- Purpose: pass the drive to a servo's output gear, turning at about 180 rpm.
- Axis: fixed 1.5 mm steel pin. Height datum: the top of the gear beneath, on which this one rests. A fixed stop lies at 7.8.
- Driver, 9.5 mm to one side: 10 teeth, module 0.4, 20°, shift +0.33, heights 4.3 to 7.65, about 660 rpm.
- Output gear, 11.3 mm to the other side: 32 teeth, module 0.5, shift +0.25, heights 0 to 4.3, 67 rpm. Above those teeth its shaft is 6.8 mm across.
- Surrounding case: 7.95 mm radius at the top.
- Worst load, at stall: 128 N·mm, with 38 N on the output gear's teeth.
- It is dropped in last, from above, into both meshes.
- 200,000 a year, greased, dry indoor use.

The heights put the pinion at the bottom and the wheel on top. The speeds give 12 teeth against the output's 32, and 37 against the driver's 10.

The pinion takes 38 N, so its teeth are module 0.5, shifted +0.4 for thick roots, and 4.65 mm long to cover the output's whole face. The wheel has a 2.8 mm face. It is 15.52 mm across and passes the output shaft with about 0.15 mm to spare, which is why the wheel cannot grow.

One acetal moulding is cheap and runs on the pin without a bush. Root stress is estimated at up to 52 MPa with the notch, against 65 at yield when cold, so a hot, held stall remains a risk.

A recess in the wheel's top leaves a 1.6 mm web, closer to the other walls so that it cools evenly, and hides the gate's pip. A hub 3.4 mm across stands 0.2 mm proud and takes the thrust.

The model, in build123d:

```python
"""Third gear."""

import math
from build123d import *

STEEP_DRAFT = 2
COVE = 0.4  # round in the inside corners
BORE_LEAD_IN = 0.2
THIRD_WHEEL = (0.4, 37, -0.1)
THIRD_PINION = (0.5, 12, 0.4)
PRESSURE_ANGLE, ADDENDUM, DEDENDUM, THINNING, ROOT_ROUND = 20, 1, 1.25, 0.08, 0.4  # the last four in modules
THIRD_FACE = 2.8
OUTPUT_FACE = 4.3
GEAR_BORE = 1.55  # moulded on ground core pins
HUB_D = 3.4
THRUST = 0.2
THIRD_RIM_D, THIRD_WEB = 11.4, 1.6
WHEEL_GAP = 0.35
THIRD_PINION_H = OUTPUT_FACE + WHEEL_GAP
THIRD_H = THIRD_PINION_H + THIRD_FACE + THRUST
UP = (Align.CENTER, Align.CENTER, Align.MIN)


def level(z):
    return Plane.XY.offset(z)


def tip_radius(teeth):
    module, count, shift = teeth
    return module * (count / 2 + shift + ADDENDUM)


def polar(radius, degrees):
    return radius * math.cos(math.radians(degrees)), radius * math.sin(math.radians(degrees))


def drafted(sketch, amount, angle):
    """The sketch drawn up or down, its walls leaning in by the angle (out, if that is negative)."""
    solids = []
    for face in sketch.faces():
        with BuildPart() as prism:
            extrude(face, abs(amount), dir=(0, 0, math.copysign(1, amount)))
            walls = [wall for wall in prism.faces() if abs(wall.normal_at().Z) < 0.5]
            draft(walls, Plane(face.center(), z_dir=(0, 0, amount)), angle)
        solids.append(prism.part)
    return solids


def hollow(sketch, amount, angle):
    """A drafted room with coved corners at its far end."""
    with BuildPart() as room:
        add(drafted(sketch, amount, angle))
        fillet(room.edges().group_by(Axis.Z)[-1 if amount > 0 else 0], COVE)
    return room.part


def gear_outline(teeth, z, tooth_at=None, gap_at=None):
    """Involute teeth with round roots, a tooth or a gap centred on the given angle."""
    module, count, shift = teeth
    alpha = math.radians(PRESSURE_ANGLE)
    base, tip, root = module * count / 2 * math.cos(alpha), tip_radius(teeth), module * (count / 2 + shift - DEDENDUM)
    involute = lambda angle: math.tan(angle) - angle
    half = lambda r: math.degrees((math.pi / 2 + 2 * shift * math.tan(alpha) - THINNING) / count + involute(alpha) - involute(math.acos(min(base / r, 1))))
    foot, pitch = max(root + ROOT_ROUND * module, base), 360 / count
    middle = (foot + tip) / 2
    first = tooth_at if gap_at is None else gap_at + pitch / 2
    with BuildLine() as tooth:
        for side in (-1, 1):
            ThreePointArc(*(polar(r, side * half(r)) for r in (foot, middle, tip)))
        Line(polar(tip, -half(tip)), polar(tip, half(tip)))
        ThreePointArc(polar(foot, half(foot)), polar(root, pitch / 2), polar(foot, pitch - half(foot)))
    with BuildSketch(level(z)) as outline:
        make_face([edge.rotate(Axis.Z, first + k * pitch) for k in range(count) for edge in tooth.edges()])
    return outline.sketch


with BuildPart() as gear:
    extrude(gear_outline(THIRD_PINION, 0, tooth_at=90), THIRD_PINION_H)
    extrude(gear_outline(THIRD_WHEEL, THIRD_PINION_H, gap_at=-90), THIRD_FACE)
    with BuildSketch(level(THIRD_PINION_H + THIRD_FACE), mode=Mode.PRIVATE) as recess:
        Circle(THIRD_RIM_D / 2)
    add(hollow(recess.sketch, THIRD_WEB - THIRD_FACE, STEEP_DRAFT), mode=Mode.SUBTRACT)
    with Locations((0, 0, THIRD_PINION_H + THIRD_WEB)):
        Cone(HUB_D / 2 + 0.2, HUB_D / 2, THIRD_H - THIRD_PINION_H - THIRD_WEB, align=UP)
    Cylinder(GEAR_BORE / 2, THIRD_H, align=UP, mode=Mode.SUBTRACT)
    Cone(GEAR_BORE / 2 + BORE_LEAD_IN, GEAR_BORE / 2, BORE_LEAD_IN, align=UP, mode=Mode.SUBTRACT)

result = gear.part
```
